Please design the coupling between a hobby servo's output and the plastic arm that it turns. Heights are from the top of the output.

The spline has 20 teeth, 4.8 mm over the tips and 4.3 mm at the roots. The servo's fixed collar begins 2.7 mm down. An M2 screw comes through the arm into the output and clamps the joint.

The arm has a channel whose roof is 0.9 mm up and which is 2.1 mm deep. It is 12.9 mm wide at the roof, and its flanks open by 5° toward the servo. It ends 6.7 mm from the axis in corners of 4 mm radius. The other way it opens by 0.7° a side and runs out at the arm's tip, 9.3 mm from the axis.

The arm swings over the coupling after this is on the spline. The joint reverses constantly at up to 0.18 N·m, and any play shows at the foot. We use 15,000 a year, and they are sold as spares too.

Play is the main enemy, so the coupling is a wedge. Its flanks match the channel's 5°, but it is 13 mm wide at the back, 0.1 mm more than the seat. The M2 screw pulls the two together until both flanks bear.

About 9 mm of straight flank carries the torque over the channel's 2.1 mm depth: 180 N·mm / (2.1 × 9² / 6) = 6 MPa. That is modest for ABS, and moulding gives spline and wedge in one shot.

The body is 3.3 mm thick. It reaches 2.4 mm down the spline and stops 0.3 mm above the fixed collar. A flared mouth finds the teeth and leaves about 1.9 mm of full engagement, at roughly 8 MPa on the tooth flanks.

The spline must have no play either. Even 0.02 mm larger across than the output's, it would let the arm rock about 0.3° each way, or 0.4 mm at a foot 80 mm from the axis. So it is 0.03 mm smaller across than the output's, at tips and roots alike, for a light press fit.

The back slopes away by 10° toward the nose, as a lead-in for the arm when it swings over. The outer end follows the arm's round tip. A 2.3 mm hole clears the screw.

The model, in CadQuery:

```python
"""Horn, the insert in the arm's channel.

z = 0 is the channel's roof at the axis, 0.9 mm above the output's top, and +x points to the arm's tip.
SPLINE_TOP and INSERT_Z are heights from a common zero, 19.6 mm below the output's top.
"""

import math
import cadquery as cq

DRAFT = 0.7  # on long faces along a mould's pull
SPLINE_D, SPLINE_ROOT, SPLINE_TEETH, SPLINE_TOP = 4.8, 4.3, 20, 19.6
LEAD_IN = 0.4
SPAN = 44
ARM_W = 18.6
HORN_BORE = 2.3
SKIN = 1.5  # arm left outside the insert's channel
INSERT_Z, INSERT_EDGE_R = SPAN / 2 - SKIN, 0.5
HORN_W, HORN_T, HORN_NOSE, HORN_NOSE_R = 13, 3.3, 6.6, 4
HORN_FLANK = 5
BEVEL_X, BEVEL = -2, 10  # lead-in on the horn's back


def tan(degrees):
    return math.tan(math.radians(degrees))


def polar(radius, degrees):
    return radius * math.cos(math.radians(degrees)), radius * math.sin(math.radians(degrees))


CHANNEL_ROOF = cq.Plane(origin=(0, 0, 0), xDir=(1, 0, tan(DRAFT)), normal=(tan(DRAFT), 0, -1))  # inserts hang from z = 0


def horn_key(width, nose):
    """The horn's shape: straight flanks that narrow toward its back, so that the horn screw wedges it into the driven arm."""
    flank = [(x, width / 2 + x * tan(DRAFT)) for x in (-nose, ARM_W)]
    points = [(x, -y) for x, y in flank] + flank[::-1]
    outline = cq.Sketch().polygon(points + points[:1]).vertices("<X").fillet(HORN_NOSE_R)
    return cq.Workplane(CHANNEL_ROOF).placeSketch(outline).extrude(HORN_T, taper=-HORN_FLANK)


def insert_blank(body):
    """An insert's outside: it ends flush with the arm's tip."""
    tip = (
        cq.Workplane(cq.Plane(origin=(0, 0, 1), xDir=(-1, 0, 0), normal=(0, 0, -1)))
        .circle(ARM_W / 2)
        .extrude(HORN_T + 2, taper=-DRAFT)
    )
    return body.intersect(tip).faces("<Z").edges().fillet(INSERT_EDGE_R)


def spline(oversize=0):
    """The servo's 20-tooth output spline."""
    step = 180 / SPLINE_TEETH
    points = [polar(((SPLINE_D, SPLINE_ROOT)[k % 2] + oversize) / 2, k * step) for k in range(2 * SPLINE_TEETH)]
    return cq.Workplane("XY", origin=(0, 0, SPLINE_TOP - INSERT_Z)).polyline(points).close()


bevel = (
    cq.Workplane("XY", origin=(BEVEL_X, 0, BEVEL_X * tan(DRAFT)))
    .transformed(rotate=(0, -BEVEL, 0))
    .rect(SPAN, SPAN)
    .extrude(HORN_T)
)
lead_in = cq.Solid.makeCone(SPLINE_D / 2 + LEAD_IN, SPLINE_ROOT / 2 - 0.1, 0.7, pnt=cq.Vector(0, 0, -HORN_T - 0.1))

horn = (
    insert_blank(horn_key(HORN_W, HORN_NOSE))
    .cut(bevel)
    .cut(spline(-0.03).extrude(-HORN_T))  # a light press fit
    .cut(cq.Workplane(obj=lead_in))
    .cut(cq.Workplane("XY").circle(HORN_BORE / 2).extrude(2 * HORN_T, both=True))
)

result = horn
```
